This removable panel closes the rear of a fuel cell stack to IP20, over a 118 mm wide opening in a plastic cover that reaches from 1.5 to 352.4 mm above the lower end plate. From the middle of that plate's top rear edge, it meets the cover's lips and the end plates, the upper one starting 355.9 mm up, in one plane, and is held by M3 screws at x = ±63.5, 4 mm up, and D4 shoulder screws 351.9 mm up that rise up to 1.5 mm as the cells swell and sink 1.5 mm with age. Electronics inside stand 3.7 mm out of the plane, and an M12 socket with flats 10.5 mm apart, at x = 48.5 and 155.4 ± 1.65 mm up, has its shoulder 5 mm out and needs its nut's torque taken; stray hydrogen and heat must escape at both ends of the cell pack, parts behind carry up to 430 V, and 500 are needed a year. From 21.5 to 71.5 mm either side of its middle, the lower plate's rear end is milled back by up to 7 mm, under an insulator that ends 1.5 mm inside the plane.

The electronics stand 3.7 mm proud, so a flat sheet would hit them. The panel is a shallow tray instead: a 3 mm floor on a 5 mm rim, which leaves 1.3 mm over the tallest part and meets the socket's shoulder. It is milled from 8 mm flame-retardant polycarbonate, all from the hollow side. That insulates, and 500 a year do not call for a mould.

The tray is 140 x 363 mm and laps over both end plates, so it also covers the gap above the cover. Where the lower plate is milled back, a slit of 1.5 mm stays open between insulator and rim, too narrow for a finger. Its rim is 12 mm wide at the sides to take the screws. The lower holes are round. The upper ones are slots, so the shoulder screws can move as the stack swells and settles and the plastic grows.

The socket's hole is 10.6 mm across its flats, which stops the socket turning, and is long enough upward for its ±1.65 mm. Nine slots at each end, 3.5 mm wide, let out hydrogen and heat but no finger in.

The part in CadQuery (millimetres):

```python
"""Service panel. A shallow tray, whose rim lies on the cover's lips and on the plates' ends. The signal socket's nut holds it half way up.
The origin lies on the floor's inner face, 176.9 above the brief's datum and 5 out. X points left as seen from behind, y down and z out of the stack."""

import cadquery as cq

SIDES = (1, -1)
CELLS, PITCH = 335, 1.0
LOWER_Z, LOWER_H = 38, 25
INSULATOR_T, END_SHEET_T = 8, 0.91  # the end sheets are 20 gauge
SHIM_T, SCATTER = 3.04, 3.3  # the shim, graded from 0 to 6.35 and chosen after a trial pressing, brings a pack that is this far off either way to its height within 0.3
DECK_Z = LOWER_Z + LOWER_H
PACK_Z = DECK_Z + INSULATOR_T + END_SHEET_T
PACK_H = CELLS * PITCH + 2 * END_SHEET_T
CLEAR_H = PACK_H + SHIM_T  # between the insulators, the same in every stack
TOP_Z = DECK_Z + CLEAR_H + 2 * INSULATOR_T
MID_Z = PACK_Z + CELLS * PITCH / 2
SETTLE, GROWTH, CUT_PLAY = 1.5, 1.5, 0.5  # how much the pack shortens with age, polycarbonate grows when hot, and the margin that cut pieces leave
SWELL = 1.5
GAP_BELOW = 1.5
GAP_ABOVE = SETTLE + GROWTH + CUT_PLAY
COVER_H = TOP_Z - DECK_Z - GAP_BELOW - GAP_ABOVE
COVER_Z = DECK_Z + GAP_BELOW + COVER_H / 2
PANEL_SCREW_X = 63.5
EDGE_SCREW_Z = INSULATOR_T / 2
PANEL_W, PANEL_T, PANEL_LAP, PANEL_CORNER_R = 140, 3, 6, 3
RIM_H, RIM_W, RIM_END_W, RIM_R = 5, 12, 10, 8  # the panel's rim makes room for the monitor's converters, 12.5 high
VENTS, VENT_PITCH, VENT_W, VENT_L = 9, 10, 3.5, 20  # a row at each end of the pack airs out stray hydrogen and the monitor's heat
EDGE_SCREW_ZS = (DECK_Z + EDGE_SCREW_Z, TOP_Z - EDGE_SCREW_Z)
EDGE_HOLE = 3.4
SLIDE_D = 4
SIGNAL_X = 48.5
SIGNAL_DROP = 21
SIGNAL_D = 12
SIGNAL_FLATS = 10.5  # keyed in the panel, which takes the torque of nut and plug


def rim_plane():
    return cq.Workplane("XY", origin=(0, 0, -RIM_H))


def edge_fixings(span, rise=EDGE_SCREW_Z):
    """Two holes below and two slots above, in which the screws follow the pack's length. Y points down."""
    hole_y = COVER_Z - EDGE_SCREW_ZS[0]
    slot_y = COVER_Z - EDGE_SCREW_ZS[1] + (SETTLE + GROWTH - rise) / 2
    slot_w = SLIDE_D + CUT_PLAY
    return (
        rim_plane()
        .pushPoints([(side * span / 2, hole_y) for side in SIDES])
        .circle(EDGE_HOLE / 2)
        .pushPoints([(side * span / 2, slot_y) for side in SIDES])
        .slot2D(SETTLE + GROWTH + rise + CUT_PLAY + slot_w, slot_w, 90)
        .extrude(RIM_H + PANEL_T)
    )


VENT_PLACES = [((k - (VENTS - 1) / 2) * VENT_PITCH, COVER_Z - MID_Z + end * (PACK_H - VENT_L) / 2) for end in SIDES for k in range(VENTS)]


def panel_hollow():
    return (
        rim_plane()
        .rect(PANEL_W - 2 * RIM_W, COVER_H + 2 * (PANEL_LAP - RIM_END_W))
        .extrude(RIM_H)
        .edges("|Z")
        .fillet(RIM_R)
    )


def signal_hole():
    """Keys the socket by its flats, and lets the monitor board be set at the middle of a long or a short pack."""
    place = (SIGNAL_X, COVER_Z - MID_Z + SIGNAL_DROP)
    flats = rim_plane().center(*place).rect(SIGNAL_FLATS + 0.1, 2 * SIGNAL_D).extrude(RIM_H + PANEL_T)
    return (
        rim_plane()
        .center(*place)
        .slot2D(SCATTER + SIGNAL_D + 0.5, SIGNAL_D + 0.5, 90)
        .extrude(RIM_H + PANEL_T)
        .intersect(flats)
        .edges("|Z")
        .fillet(1.5)
    )


vents = rim_plane().pushPoints(VENT_PLACES).slot2D(VENT_L, VENT_W, 90).extrude(RIM_H + PANEL_T)

panel = (
    rim_plane()
    .rect(PANEL_W, COVER_H + 2 * PANEL_LAP)
    .extrude(RIM_H + PANEL_T)
    .edges("|Z")
    .fillet(PANEL_CORNER_R)
    .cut(edge_fixings(2 * PANEL_SCREW_X, SWELL))
    .cut(signal_hole())
    .cut(vents)
    .cut(panel_hollow())
)

result = panel
```
